A hydraulic hose runs over a pulley near the top of a stacker's moving mast stage. This part hangs the pulley's stub axle from the stage's top plate. One per truck, 150 a year.

From the pulley's axis and its middle plane:
- Top plate: steel, underside 116 above the axis, reaching from 15 to 101 behind the middle plane.
- Stub axle: its 46 flange seats on the hanger's front face, 18 behind the middle plane. Behind the flange is a spigot 24.8 across and 15 long, to be fixed permanently.
- Pulley: 206 across and 22 wide, ahead of the flange.

The hose loads the pulley with less than 100 N, downward. The stage rises slowly, several hundred times a day.

At 100 N, strength hardly matters: the load hangs 18 ahead of the front face and so 24.35 ahead of the plate's middle, where the bending is 2.4 N m, about 1.8 MPa in a plate 50 wide and 12.7 thick. What counts is holding the axle square, so the hose doesn't climb the pulley's rim.

That settles the thickness. 12.7 mm S355 holds the spigot over most of its 15 length and leaves its end standing just clear behind, where it is welded.

The width of 50 gives the 46 flange a full seat. The plate ends 28 below the axis, 5 past the flange, with its corners rounded to 20. The top edge is cut square at 116 and welded to the top plate, which covers the hanger's whole thickness.

It is one laser cut with one 25 hole and no bends. The 0.2 of play at the spigot lets the axle be set square in the jig before welding.

The part in FreeCAD (millimetres):

```python
"""Hose pulley hanger. The origin is on the pulley's axis, at the hanger's front face, 18 behind the pulley's middle plane; y is up, and z points to the rear."""

import FreeCAD as App
import Part
from FreeCAD import Vector

T13 = 12.7
STAGE_TOP = 2531
STUB_SPIGOT = 25
FEED_D = 16
HOSE_R = 90 + FEED_D / 2  # the least bend of EN 857 2SC hose, DN10
HOSE_PULLEY = (HOSE_R, -184, 2415)

z = HOSE_PULLEY[2]

part = Part.makeBox(50, STAGE_TOP - z + 28, T13, Vector(-25, -28, 0))
corners = [e for e in part.Edges
           if abs(e.CenterOfMass.y + 28) < 0.001 and abs(e.CenterOfMass.z - T13 / 2) < 0.001]
part = part.makeFillet(20, corners)
part = part.cut(Part.makeCylinder(STUB_SPIGOT / 2, T13 + 2, Vector(0, 0, -1)))

result = part
Part.show(result)
```
